Part: the left wall of a drawer for spoons and tea tins, 500 a year. Datum: inner face, rear of the drawer front, mid-height of the box.

- Drawer front: two 34 mm connector bolts at z = ±32 and an 8 mm dowel hole, 12 deep, at z = 0, all 8 outside the inner face. The front must come off with a screwdriver.
- Drawer back: 16 thick, middle at y = 342, with 8 mm dowels at z = ±32.
- Drawer bottom: 5 thick, near z = -48, reaching 5.5 into this piece.
- Slide: 350 long, on the outer face at z = 0, screwed at y = 37.5, 177.5 and 317.5. The cabinet's upright is 29 from the inner face, and the slide needs at least 12.7.
- Cabinet floor at z = -70, deck at z = 80.

Tins are 90 tall. Drawer and contents weigh 12 kg; a child may hang on the open front with 250 N.

Width is the tight dimension: 29 mm less a 16 mm board leaves 13 for the slide, 0.3 more than it needs. The 16 is also what the cams and the 13 mm slide screws want.

The side is MDF, 350 long to match the slide and 120 high. That leaves 10 under it and 20 above, and gives about 106 mm inside, enough for the tins. The bottom's groove is 5.6 wide and 6 deep, with 9 mm of wood below it to carry the load.

Two cams on the inner face hold the front, where a screwdriver reaches them with the drawer open. A dowel between them takes the shear of a downward pull; it sits 19 deep here and stays dry in the front.

The router bores and grooves the inner face. The front end and the slide's pilots are bored in a jig.

CAD program (FreeCAD, mm):

```python
"""Left drawer side."""

import FreeCAD as App
import Part
from FreeCAD import Vector

BOARD = 16
GROOVE_W, GROOVE_D = 5.6, 6  # with room for the lacquer and a thick panel
PITCH = 32
DOWEL_D = 8
FACE_HOLE = 12
EDGE_HOLE = 20
CAM_BORE = 15.3
CAM_HOLE = 12.5
CAM_SET = 34
BOLT_HOLE = 8
PILOT = {3: 2.1, 3.5: 2.5, 4: 2.8}  # for each size of screw
PILOT_DEPTH = 12.5
BEHIND = 2.5  # between a front and the carcass: the height of its buffers
SLIDE_L = 350
INNER_YS = (35, 175, 315)
BOX_H = 120
BOX_L = SLIDE_L
BOX_GROOVE_Z, BOX_JOINTS = -48, (-PITCH, PITCH)  # from the box's middle


def make_left_drawer_side():
    inward = Vector(-1, 0, 0)
    back = Vector(0, 1, 0)
    outward = Vector(1, 0, 0)

    side = Part.makeBox(BOARD, BOX_L, BOX_H, Vector(-BOARD, 0, -BOX_H / 2))
    groove = Part.makeBox(
        GROOVE_D, BOX_L, GROOVE_W, Vector(-GROOVE_D, 0, BOX_GROOVE_Z - GROOVE_W / 2)
    )
    cuts = [groove]

    # the cams' seats, and the holes for their bolts
    for z in BOX_JOINTS:
        cuts.append(
            Part.makeCylinder(CAM_BORE / 2, CAM_HOLE, Vector(0, CAM_SET, z), inward)
        )
        cuts.append(
            Part.makeCylinder(BOLT_HOLE / 2, CAM_SET, Vector(-BOARD / 2, 0, z), back)
        )

    # dowels
    cuts.append(
        Part.makeCylinder(DOWEL_D / 2, EDGE_HOLE, Vector(-BOARD / 2, 0, 0), back)
    )
    for z in BOX_JOINTS:
        cuts.append(
            Part.makeCylinder(
                DOWEL_D / 2, FACE_HOLE, Vector(0, BOX_L - BOARD / 2, z), inward
            )
        )

    # screws of the slide
    for y in INNER_YS:
        cuts.append(
            Part.makeCylinder(
                PILOT[4] / 2, PILOT_DEPTH, Vector(-BOARD, BEHIND + y, 0), outward
            )
        )

    for tool in cuts:
        side = side.cut(tool)
    return side.removeSplitter()


result = make_left_drawer_side()
Part.show(result)
```
